Fixed core of a small brushless outrunner: it joins the stator and two bearings to the craft. Heights in mm from the mounting face, radii from the axis.
- Mounting: four M2 screws from below on a 9 circle, reaching 2.0 above the face. The pocket is 13.4 across at its floor, with a 0.7 inside corner, and widens upward at 45 degrees, which leaves the floor flat to 12.82 across. Midway between the screws the floor has three air holes and a slot, through which the motor's leads leave.
- Bearings: two 682 ZZ, 2 x 5 x 2.3, outer faces at 0 and 6.7.
- Stator stack: height 3.4 to 6.55, bore 6.4 with a flat 2.9 from the axis that sets its angle; bonded.
- Winding: hangs down to 2.6, and starts at radius 3.75 under the stack.
- Loads: 2 N of thrust, 12 mN m, and crashes.
- 80,000 a year.

Bearing seats, stator seat and mounting face must share one axis, so the part is turned from bar. Walls and threads are short, which calls for a strong alloy: 7075-T6.

The foot is 2 mm thick. That gives the M2 screws five turns of thread and ends them flush, 0.6 mm below the winding. It is milled to a cross with arms 3.8 mm wide, which leaves the air holes between the screws mostly open and lets the leads down into their slot.

A 7 mm shoulder carries the stack at 3.4 mm and stays 0.25 mm inside the wire. The tube above it is 6.36 mm across with a flat at 2.88 mm, which leaves 0.02 mm a side for glue and sets the stator's angle.

Each bearing enters from its own end into a 4.99 mm seat, against a land with a 4.2 mm bore. The tube's wall is thinnest beside the flat, 0.39 mm at the upper bearing and less at its lead-in; the bonded stack backs it up over most of that height.

The model, in build123d:

```python
"""Motor base."""

from build123d import *

UP = (Align.CENTER, Align.CENTER, Align.MIN)
M2 = 2
MOTOR_PCD = 9  # four M2, the standard small-motor pattern
BASE_D, BASE_T, BASE_ARM, BASE_R = 12.8, 2, 3.8, 1.25
SHOULDER_D, STATOR_Z, TUBE_TOP, TUBE_BORE = 7, 3.4, 6.7, 4.2
BEARING_D = 5
BEARING_W = 2.3
BEARING_FIT = 0.01
STATOR_BORE = 6.4
STATOR_FLAT = 2.9
GLUE_GAP = 0.02  # a side
TUBE_D, TUBE_FLAT = STATOR_BORE - 2 * GLUE_GAP, STATOR_FLAT - GLUE_GAP
EDGE, LEAD_IN = 0.15, 0.3  # broken edges; a lead-in is LEAD_IN long and EDGE deep


def outline(corners):
    """A polygon; a third number rounds that corner."""
    points = [c[:2] for c in corners]
    area = sum(a[0] * b[1] - b[0] * a[1] for a, b in zip(points, points[1:] + points[:1]))
    with BuildSketch() as shape:
        Polygon(*(points if area > 0 else points[::-1]), align=None)
        for x, y, radius in (c for c in corners if len(c) == 3):
            fillet(shape.vertices().sort_by_distance((x, y, 0))[0], radius)
    return shape.sketch


def turned(profile):
    """An outline in radius and z, revolved."""
    with BuildPart() as body:
        with BuildSketch(Plane.XZ):
            add(outline(profile))
        revolve(axis=Axis.Z)
    return body.part


def base_cross():
    with BuildSketch() as cross:
        Rectangle(2 * BASE_D, BASE_ARM)
        Rectangle(BASE_ARM, 2 * BASE_D)
        Circle(SHOULDER_D / 2 + 0.3)
        fillet([v for v in cross.vertices() if Vector(v).length < BASE_D / 2], BASE_R + 0.05)
    return cross.sketch


seat, bore, tube = (BEARING_D - BEARING_FIT) / 2, TUBE_BORE / 2, TUBE_D / 2
with BuildPart() as base:
    add(turned([(seat + EDGE, 0), (BASE_D / 2, 0), (BASE_D / 2, BASE_T), (SHOULDER_D / 2, BASE_T), (SHOULDER_D / 2, STATOR_Z), (tube, STATOR_Z),
                (tube, TUBE_TOP - LEAD_IN), (tube - EDGE, TUBE_TOP), (seat + EDGE, TUBE_TOP), (seat, TUBE_TOP - LEAD_IN), (seat, TUBE_TOP - BEARING_W),
                (bore, TUBE_TOP - BEARING_W), (bore, BEARING_W), (seat, BEARING_W), (seat, LEAD_IN)]))
    extrude(base_cross(), amount=TUBE_TOP, mode=Mode.INTERSECT)
    with Locations((TUBE_FLAT, 0, STATOR_Z)):
        Box(tube, TUBE_D, TUBE_TOP, align=(Align.MIN, Align.CENTER, Align.MIN), mode=Mode.SUBTRACT)
    with PolarLocations(MOTOR_PCD / 2, 4):
        Cylinder(M2 / 2, BASE_T, align=UP, mode=Mode.SUBTRACT)

result = base.part
```
